Our conveyor's drive pulley needs its cylinder. It turns at 48 rpm and must move the belt at 0.56 to 0.60 m/s, with a 6 mm rubber cover cemented on the outside. The belt is 902 wide, and the finished pulley has to pass sideways through a 240 hole.

Two hubs go inside and are welded in. Each has a rim 204.9 in diameter and 20 thick; measured from the pulley's middle, the inner faces of the rims lie at 418. They must sit true to each other, as both are clamped on one shaft. If the belt grips well, it loads the pulley with up to 14 kN at the motor's rated torque of 1,050 N m. Quantity: 300 a year, one for each machine.

Speed settles the diameter: 0.58 m/s at 48 rpm asks for 231 over the rubber, so 219 in steel. That is standard 8 in pipe, which needs no rolling or seam welding. It passes the 240 hole with 4.5 to spare all round.

I use S355 pipe with a 10 mm wall, 914 long, so that the belt has 6 spare at each side. Under 14 kN the shell bends at only about 4 MPa.

Pipe is not round enough inside to centre a hub. Each end is therefore bored to 205, which leaves 7 of wall. The bore ends in a shoulder 418 from the middle, and the hub is pushed against it, so its place needs no measuring. The hub's outer face then lies 19 inside the shell's end, where the weld has a corner to lie in. A small lead-in helps the hub start.

The bore sets the wall, not the load. In an 8 mm wall it would cut only 1 deep, and 219.1 pipe may come 1 % over size, which puts its inside at 205.3: the bore then finds no metal, and the shoulder is gone. Pipe with a 10 mm wall is 199 inside, and under 204 at its worst, so the bore always leaves a shoulder.

The part in build123d (millimetres):

```python
"""Drive shell."""

from build123d import *

FACE_L = 914
LEAD_IN = 1.5
DRUM_R = 109.5
DRUM_WALL = 10  # the bore for the hub finds metal even in pipe that is 1 % over size
HUB_R, HUB_Z = DRUM_R - DRUM_WALL + 3, FACE_L / 2 - 7  # the hub's boss ends at HUB_Z, beyond its rim
HUB_WEB = (HUB_Z - 32, HUB_Z - 12)


def outline(*points, r=0):
    """A polygon that faces +Z, with corners of radius r."""
    area = sum(a[0] * b[1] - b[0] * a[1] for a, b in zip(points, (*points[1:], points[0])))
    with BuildSketch() as shape:
        Polygon(*(points if area > 0 else points[::-1]), align=None)
        if r:
            fillet(shape.vertices(), r)
    return shape.sketch


def turned(*profile):
    """A round piece from its (radius, z) profile."""
    with BuildPart() as part:
        revolve(Plane.XZ * outline(*profile), Axis.Z)
    return part.part


def both_ends(*half):
    return [*half, *[(r, -z) for r, z in half[::-1]]]


def recess(r, floor, lead=LEAD_IN):
    """A seat in a tube's end, from its floor out to its lead-in."""
    return [(r, floor), (r, FACE_L / 2 - lead), (r + lead / 2, FACE_L / 2)]


HUB_SEAT = recess(HUB_R, HUB_WEB[0])

result = turned(*both_ends((DRUM_R - DRUM_WALL, HUB_WEB[0]), *HUB_SEAT, (DRUM_R, FACE_L / 2)))
```
